- Lifts 13.5 m³/h of pool water through the right-hand outlet of a cleaning robot.
- It turns clockwise, seen from above, at 2,850 rpm. The motor gives 0.12 N m, and 0.14 at its limit.
- Datum: the upper end of the motor's vertical shaft.
- Shaft: 8 mm across, with a flat that leaves 7 mm, 13 mm long. An M3 thread in its end takes a screw with a head 2.4 mm high.
- Duct: 70 mm bore, with its bell mouth's lower edge 20 mm below the datum. A fixed guard begins 7 mm above.
- Fine grit passes through with the water.
- 20,000 a year.

The flow passes between hub and bore at 0.00375 / 0.0034 = 1.1 m/s. The blade tips move at 10.2 m/s and the roots at 3.6, so water meets them at about 6° and 17°. Each blade is therefore twisted, from about 24° at the 24 mm hub to between 8° and 10° at the tip.

Four blades, 2 mm thick and 9 mm high, don't overlap when seen from above. A two-part injection mould can open straight along the axis.

At 68.4 mm across, the impeller clears the duct by at least 0.8 mm all round, which lets grit pass. Glass-filled polypropylene keeps the blades stiff and takes chlorine.

The hub is hollow, with a 12.6 mm boss round the D-shaped bore. The flat carries the torque; the screw only holds the impeller down. The hub's top is 2.5 mm thick, which leaves 2.1 mm between screw head and guard.

The part in CadQuery (millimetres):

```python
"""Right impeller."""

from math import radians, tan
import cadquery as cq

WALL, DRAFT = 2.5, 1
M3_HOLE = 3.3
FINE = 0.6  # draft of the hub's outside and of the D-shaped bore
SHAFT_D = 8
SHAFT_FLAT = 7
FLAT_L = 13
IMPELLER_D, IMPELLER_HUB, HUB_H, BLADES, BLADE_H, BLADE_T = 68.4, 24, 16, 4, 9, 2  # pitched for 13.5 m3/h each at 2850 rpm and 0.12 N m


def post(root, tip, d, draft=DRAFT):
    """A round boss, or the pin that forms a hole: d across at its tip, wider at its root."""
    h = abs(tip - root)
    return cq.Solid.makeCone(d / 2 + h * tan(radians(draft)), d / 2, h, cq.Vector(0, 0, root), cq.Vector(0, 0, tip - root))


def d_bore(mouth, end):
    """The bore for a motor's 8 mm shaft with its flat: snug at its end."""
    flat = SHAFT_FLAT - SHAFT_D / 2 + 0.02
    h = end - mouth
    side = 18 + 2 * h * tan(radians(FINE))
    block = cq.Workplane("XY", origin=(flat - 9, 0, mouth)).rect(side, side).extrude(h, taper=FINE)
    return cq.Workplane(obj=post(mouth, end, SHAFT_D + 0.02, FINE)).intersect(block)


def blade(k, under=0.0, over=0.0):
    """One twisted blade, steep at the hub and flat at the tip; under and over add to its thickness."""
    def chord(x, half, drop):
        top, low = -2 - drop, -2 - BLADE_H + drop
        points = [(x, -half, top + over), (x, half, low + BLADE_T + over), (x, half, low - under), (x, -half, top - BLADE_T - under)]
        return cq.Wire.makePolygon([cq.Vector(*p) for p in points], close=True)

    solid = cq.Solid.makeLoft([chord(IMPELLER_HUB / 2 - 5, 5, 0), chord(IMPELLER_D / 2 + 1, 21, 0.5)], True)
    return solid.rotate(cq.Vector(0, 0, 0), cq.Vector(0, 0, 1), k * 360 / BLADES)


def blades(under=0.0, over=0.0):
    return cq.Workplane(obj=cq.Compound.makeCompound([blade(k, under, over) for k in range(BLADES)]))


def impeller_room():
    return post(-HUB_H - 2, 0, IMPELLER_HUB - 4.2)


def make_impeller_left():
    """The end of the motor's shaft is at z = 0. It lifts water when it turns anticlockwise, seen from above."""
    rim = cq.Workplane("XY", origin=(0, 0, -30)).circle(IMPELLER_D / 2).extrude(40)
    hub = cq.Workplane(obj=post(-HUB_H, WALL, IMPELLER_HUB, FINE)).faces(">Z").edges().fillet(2)
    # under each blade the hub is drafted the other way
    undercut = blades(under=HUB_H + 2, over=-BLADE_T).cut(post(WALL, -HUB_H - 2, IMPELLER_HUB - 0.4, FINE))
    return (
        blades()
        .intersect(rim)
        .union(hub)
        .cut(undercut)
        .cut(impeller_room())
        .union(post(0, -FLAT_L + 0.5, 12.6))
        .cut(d_bore(-FLAT_L, 0))
        .faces(">Z")
        .workplane(origin=(0, 0, 0))
        .hole(M3_HOLE)
    )


result = make_impeller_left().mirror("XZ")
```
